Design the landing gear for one side of a 47 kg drone. In mm: x outward and y fore and aft from the aircraft's centre, z up from the ground.
- Two sleeves under the frame, 25.4 mm bore and 60 mm long, take its upper ends. Their axes start at (146, ±210, 582) and run down to (276, ±456, 18). A level flange closes their tops at z = 582.5. An M5 bolt crosses each sleeve 42 mm down its axis, level and square to it.
- Clamps with 25 mm bores grip it on these axes at z = 90 to 130 and 245 to 275, and need straight, round lengths.
- Rubber feet 110 mm long, bore 24.2 mm, push on at x = 276, z = 18, centred on y = ±315.
- It stands on gravel, on its feet only.
- A hard landing puts 650 N on one foot.
- Wet and dusty; 400 a year.

Sleeves, clamps and feet all want a 25 mm round, so one bent tube can be both legs and both feet, without a joint near the ground. Its centre line lies in one plane that leans 13 degrees, which keeps the bending simple.

A stone can put the 650 N at the foot's outer end, 180 mm from the sleeve's mouth, which makes 117 N m. A 1.5 mm wall has a section modulus of 614 mm³, so the stress is 191 MPa. 6061-T6 yields at 240. I bend it in the softer T4 state over a mandrel and age it to T6 afterwards.

All bends have a 50 mm radius. The toe bend then ends at z = 86, below the lower clamp; a 60 mm radius would run into it. Between the feet the tube arches up 97 mm, so that stones don't lift the aircraft off its feet. A 5.5 mm cross hole near each end takes the sleeve bolt. Anodising follows.

The part in build123d (millimetres):

```python
"""Gear loop, drawn flat: x runs fore and aft, y up the leaning plane, z outward. Its origin is the aircraft's (276, 0, 18)."""

import math
from build123d import *

ARM_Z = 612  # arm axes above the feet
BEAM = 45
PLATE_T = 3
GEAR_D, GEAR_WALL, GEAR_BEND, GEAR_X, GEAR_LEAN, LEG_RAKE = 25, 1.5, 50, 276, 13, 23
TOE_Y, HEEL_Y, ARCH_Y, ARCH_H = 456, 225, 140, 100
FOOT_D = 36
FLANGE_T = 4
SLEEVE_BOLT = 42
CLEAR = {3: 3.4, 4: 4.5, 5: 5.5}
Y = Vector(0, 1, 0)
Z = Vector(0, 0, 1)
SIDES = (-1, 1)
CORNERS = [(sx, sy) for sx in SIDES for sy in SIDES]


def sin(degrees):
    return math.sin(math.radians(degrees))


def cos(degrees):
    return math.cos(math.radians(degrees))


def tan(degrees):
    return math.tan(math.radians(degrees))


def at(point, z=Z, x=None):
    """A place with its z axis, and its x axis if that matters."""
    return Plane(origin=Vector(point), z_dir=z, x_dir=x).location


def spot(place, *point):
    """A point of a placed piece, in the frame in which its place is given."""
    return (place * Pos(*point)).position


def way(place, direction):
    return spot(place, *direction) - place.position


FRAME_LOW = ARM_Z - BEAM / 2
BELLY = FRAME_LOW - PLATE_T


def leg_way(sx, sy):
    """Up along a leg."""
    return Vector(-sx * sin(GEAR_LEAN) * cos(LEG_RAKE), -sy * sin(LEG_RAKE), cos(GEAR_LEAN) * cos(LEG_RAKE))


def leg_point(sx, sy, z):
    return Vector(sx * GEAR_X, sy * TOE_Y, FOOT_D / 2) + leg_way(sx, sy) * ((z - FOOT_D / 2) / leg_way(sx, sy).Z)


LEG_TILT = leg_way(1, 1).get_angle(Z)
LEG_SHORT = GEAR_D / 2 * tan(LEG_TILT) + 0.3  # the loop's square end stops under the flange
LOOPS = [Rot(0, 0, a) * at((GEAR_X, 0, FOOT_D / 2), (cos(GEAR_LEAN), 0, sin(GEAR_LEAN)), Y) for a in (180, 0)]
SLEEVES = [at(leg_point(*c, BELLY - FLANGE_T), leg_way(*c), Z - leg_way(*c) * leg_way(*c).Z) for c in CORNERS]


def rod(start, direction, diameter, length):
    return Solid.make_cylinder(diameter / 2, length, Plane(origin=Vector(start), z_dir=direction))


def swept_tube(path, diameter, bore):
    with BuildPart() as tube:
        with BuildSketch(Plane(origin=path @ 0, z_dir=path % 0)):
            Circle(diameter / 2)
            Circle(bore / 2, mode=Mode.SUBTRACT)
        sweep(path=path)
    return tube.part


def loop_corners():
    """The gear loop's centre line in its own plane, from one leg's top to the other."""
    top = (LOOPS[1].inverse() * SLEEVES[3] * Pos(0, 0, -LEG_SHORT)).position
    half = [(ARCH_Y, ARCH_H), (HEEL_Y, 0), (TOE_Y, 0), (top.X, top.Y)]
    return [*[(-u, v) for u, v in reversed(half)], *half]


def loop_holes():
    sleeves = [LOOPS[1].inverse() * place for place in SLEEVES[2:]]
    return [(spot(place, 0, GEAR_D / 2, -SLEEVE_BOLT), way(place, -Y), CLEAR[5], GEAR_D + 1) for place in sleeves]


def bent_tube(corners, radius, diameter, wall):
    with BuildLine() as path:
        FilletPolyline(*corners, radius=radius)
    return swept_tube(path.wire(), diameter, diameter - 2 * wall)


blank = bent_tube(loop_corners(), GEAR_BEND, GEAR_D, GEAR_WALL)
holes = loop_holes()

with BuildPart() as part:
    add(blank)
    add([rod(*hole) for hole in holes], mode=Mode.SUBTRACT)

result = part.part
```
